A forklift's long lift cylinder stands on its foot behind the mast and has to be held upright higher up, against a fixed half that is part of the mast. Taking the cylinder's axis as datum, the tube is 63 mm across; the fixed half is 25 mm high, its joint face lies 1 mm toward the mast, and it has M8 threads 42 to each side at mid-height. A steadying screw presses on the strap from outboard, 52 from the axis and 9.5 behind it. Thrust is up to 35 kN along the tube, of which I count 2 %, 0.7 kN, as side force; 800 a year.

The foot takes the thrust, so the strap only has to grip the tube and resist 0.7 kN. I cut it from 25 mm S355 plate, as high as the fixed half. Laser cutting gives the half-round seat and the outline together; only the two screw holes are drilled, through the plate's edge, in a jig.

The seat has a 63 mm bore with 8 mm of metal behind it. The ears are 17 mm thick and have 9 mm holes, 42 from the axis. Their rear faces are cut flat, so the screw heads seat square.

The strap ends 1 mm short of the axis. With the other half also 1 mm back, a 2 mm gap remains, and the screws clamp the tube instead of closing the joint.

Both ears end flat at 52 mm. The steadying screw meets the outer one in the middle of its thickness, so it does not bend the ear. It pushes 9.5 mm behind the tube's axis, though, and at 0.7 kN would turn the strap about the tube with 6.7 N m; the two clamp screws, 84 mm apart, hold that with about 80 N each.

The part in FreeCAD (millimetres):

```python
"""Clamp strap."""

import FreeCAD as App
import Part
from FreeCAD import Vector

HANDS = (-1, 1)  # the strap's two ears, to either side of the axis
CLEAR = {3: 3.4, 4: 4.5, 5: 5.5, 6: 6.6, 8: 9, 10: 11, 12: 13.5, 14: 15.5, 16: 17.5, 20: 22}
RAM_D = 63
CLAMP = 25
CLAMP_SCREW = 42
CLAMP_HALF = 52


def block(x0, x1, y0, y1, z0, z1):
    return Part.makeBox(x1 - x0, y1 - y0, z1 - z0, Vector(x0, y0, z0))


strap = block(-18, -1, -CLAMP_HALF, CLAMP_HALF, 0, CLAMP)
strap = strap.fuse(Part.makeCylinder((RAM_D + 16) / 2, CLAMP)).removeSplitter()
strap = strap.cut(block(-1, 60, -60, 60, 0, CLAMP))
strap = strap.cut(block(-60, -18, -60, -CLAMP_SCREW + 7, 0, CLAMP))
strap = strap.cut(block(-60, -18, CLAMP_SCREW - 7, 60, 0, CLAMP))
strap = strap.cut(Part.makeCylinder(RAM_D / 2, CLAMP))
for s in HANDS:
    strap = strap.cut(
        Part.makeCylinder(CLEAR[8] / 2, 20, Vector(-20, s * CLAMP_SCREW, CLAMP / 2), Vector(1, 0, 0))
    )

result = strap.removeSplitter()
Part.show(result)
```
